- The moving arm of an open knife switch on a toy's battery holder, worked by a child's finger.
- Datum: the pivot, a 2.5 mm tubular rivet with a 4.5 mm head that clamps the arm flat against a plastic wall.
- The wall's top is 7.3 mm above the pivot. The finger needs a grip above it.
- Shut, the arm points 25° above level. A spring leaf then laps 0.8 mm over its lower edge, 2.5 mm below its centre line, about 8 mm out, and presses its face to the wall.
- Stops meet that edge about 20 mm out when shut; swung back to 160°, they meet the opposite edge up to 8 mm out.
- A pip on the wall, 0.25 mm high and 1.5 mm across, 12.5 mm out, must click into the shut arm.
- A cell's shoulder is 2.1 mm from the wall; its pip bears on the rivet's head.
- Finger load: 10 N at the tip, along its swing. Current: up to 1.15 A.
- One per toy, 50,000 a year.

The arm has to flex over a pip, spring back and carry current, all within 2.1 mm of the wall. Stainless spring strip of 0.3 mm does this and stays bright under fingers. It is pierced, ribbed and blanked in one die. That leaves a burr, commonly up to 0.03 mm high, on the 0.3 mm edge that a child's finger presses. So every arm is tumbled before it is riveted on, which takes the burr off and rounds the edges to a radius of 0.05 mm.

It reaches 30 mm from the pivot. Shut at 25°, its tip is 12.7 mm up, 5 mm above the wall, where a finger finds it. The width is 5 mm, with a round end at the 2.6 mm pivot hole and 1 mm corners at the tip.

A pressed rib, 0.35 mm high, runs most of the length. It stiffens the thin strip, and its hollow side receives the pip.

The worst finger load is at the back stop: 10 N × 22 mm = 220 N mm on a section modulus of 0.3 × 5² / 6 = 1.25 mm³, or 176 MPa. The pip asks more: to lift the arm 0.25 mm it pushes with about 2.5 N, 10 mm from the rivet's head. That is 25 N mm on the flat neck's 5 × 0.3² / 6 = 0.075 mm³, or about 330 MPa. Hard spring strip yields near 1000 MPa, so it has plenty left in both cases.

It has little against a pull off the wall: 3 N × 28 mm = 84 N mm on the same neck is 1120 MPa, and the arm stays bent.

CAD program (build123d, mm):

```python
"""Blade."""

from build123d import *

EYELET_HOLE = 2.6
CONTACT_T = 0.3
BLADE_L = 30
BLADE_W = 5
BLADE_CORNER = 1
BLADE_EDGE = 0.05  # tumbled, to take off the burr
RIB_AT, RIB_L, RIB_W, RIB_H = 15.5, 22, 1, 0.35
FROM_LEFT = (Align.MIN, Align.CENTER)


def level(z):
    return Plane.XY.offset(z)


with BuildPart() as blade:
    with BuildSketch() as outline:
        Rectangle(BLADE_L, BLADE_W, align=FROM_LEFT)
        fillet(outline.vertices().group_by(Axis.X)[-1], BLADE_CORNER)
        Circle(BLADE_W / 2)
        Circle(EYELET_HOLE / 2, mode=Mode.SUBTRACT)
    extrude(amount=CONTACT_T)
    fillet(blade.faces().filter_by(Plane.XY).edges(), BLADE_EDGE)
    for z, mode in ((CONTACT_T, Mode.ADD), (0, Mode.SUBTRACT)):  # stiffening rib
        with BuildSketch(level(z)):
            with Locations((RIB_AT, 0)):
                SlotOverall(RIB_L + 2 * RIB_H, RIB_W + 2 * RIB_H)
        extrude(amount=RIB_H, taper=45, mode=mode)

result = blade.part
```
